Datum for this one is the flat seat on the robot's plastic side wall; z points outboard, in mm. The piece holds a wheel shaft's outer bearing and keeps water out (IP65).

It takes a needle bearing, 15×21×12, from z −2 to 10, and a lip seal, 15×21×3, outboard of it. Behind the wall a milled metal plate has a 27.00 bore from z −11 to −16.5; a gear turns from −18 inward, and the shaft has a 19.5 collar up to −16. This plate, not the wall, must align the bearing. The wall's own hole is 27.3, with a small countersink, and there are four M3 threads on a 41.5 circle, 30° above and below the horizontal.

The wheel's nave, 26 across, turns at z 16 and is pushed inward in a side landing. A flat landing puts 3.3 kN on the bearing, across the shaft. Mud outside. Quantity: 480 a year.

Bearing seat and pilot must run true to each other, so the hub is turned in 6061 with both cut in the same chucking. It is anodised with the fits masked.

A spigot of 26.97 mm passes freely through the wall and is guided by the metal bore over about 5 mm, so the plate sets the axis. A flange of 49 x 3 mm bears on the wall, with four clearance holes for M3.

If the plate alone had to hold the 3.3 kN, the spigot would be weakest at its O-ring groove, 24 mm across: 3.3 kN x 8.1 mm = 27 N m. On 515 mm³ that is 52 MPa, well inside 6061-T6.

The seat is bored to 20.97 mm for bearing and seal together, and a lip at the nose retains the seal. An O-ring groove in the spigot closes the gap to the wall. The nose, 28 mm across, ends at z 15: 1 mm clear of the nave in driving, and a firm stop for it in a side landing.

CAD program (CadQuery, mm):

```python
"""Hub. Carries the needle bearing and the lip seal; z = 0 seats on the hull. A landing puts 3.3 kN on this bearing (C0 9.4) and 1.3 on the inner one (C0 2.55)."""

import math
import cadquery as cq

CLEAR = {2: 2.4, 2.5: 2.9, 3: 3.4, 4: 4.5, 5: 5.5}  # clearance holes, ISO 273
NEEDLE_SEAT, NEEDLE_Y, SEAL_W = 20.97, 103, 3  # HK 1512, in R6
NEEDLE_BEARING_OD = 21  # outside diameter, once pressed in
NEEDLE_BEARING_L = 12  # width
HUB_Y, HUB_FLANGE_D, HUB_FLANGE_T, HUB_D, HUB_L, HUB_BORE = 105, 49, 3, 28, 15, 15.5
HUB_SPIGOT_D = 26.97
HUB_SPIGOT_L = 17
HUB_PCD = 41.5
HUB_ANGLES = (30, 150, 210, 330)
HUB_HOLES = [(HUB_PCD / 2 * math.cos(math.radians(a)), HUB_PCD / 2 * math.sin(math.radians(a))) for a in HUB_ANGLES]
O_RING_BORE = 24
O_RING_GROOVE = 2.6
O_RING_AT = -2.8

SEAL_Y = NEEDLE_Y + NEEDLE_BEARING_L
HUB_SPIGOT = [(HUB_SPIGOT_D - 1.2, -HUB_SPIGOT_L), (HUB_SPIGOT_D, 0.8 - HUB_SPIGOT_L), (HUB_SPIGOT_D, 0), (HUB_FLANGE_D, 0)]
HUB_BODY = [(HUB_D - 1.2, HUB_L), (HUB_D, HUB_L - 0.6), (HUB_D, HUB_FLANGE_T), (HUB_FLANGE_D, HUB_FLANGE_T)]
HUB_SEAT = [(NEEDLE_BEARING_OD + 1, -HUB_SPIGOT_L), (NEEDLE_BEARING_OD + 0.3, 0.5 - HUB_SPIGOT_L), (NEEDLE_BEARING_OD + 0.3, NEEDLE_Y - HUB_Y - 1), (NEEDLE_SEAT, NEEDLE_Y - HUB_Y - 0.3),
            (NEEDLE_SEAT, SEAL_Y + SEAL_W - HUB_Y), (HUB_BORE, SEAL_Y + SEAL_W - HUB_Y)]


def turned(*outline):
    return cq.Workplane("XZ").polyline([(d / 2, z) for d, z in outline]).close().revolve(360, (0, 0), (0, 1))


def ring(outside, bore, length, start=0):
    return cq.Workplane("XY").workplane(offset=start).circle(outside / 2).circle(bore / 2).extrude(length)


hub = (
    turned(*HUB_SPIGOT, *HUB_BODY[::-1], (HUB_BORE, HUB_L), *HUB_SEAT[::-1])
    .cut(ring(HUB_D, O_RING_BORE, O_RING_GROOVE, O_RING_AT - O_RING_GROOVE / 2))
    .copyWorkplane(cq.Workplane("XY", origin=(0, 0, HUB_FLANGE_T)))
    .pushPoints(HUB_HOLES)
    .hole(CLEAR[3])
)

result = hub
```
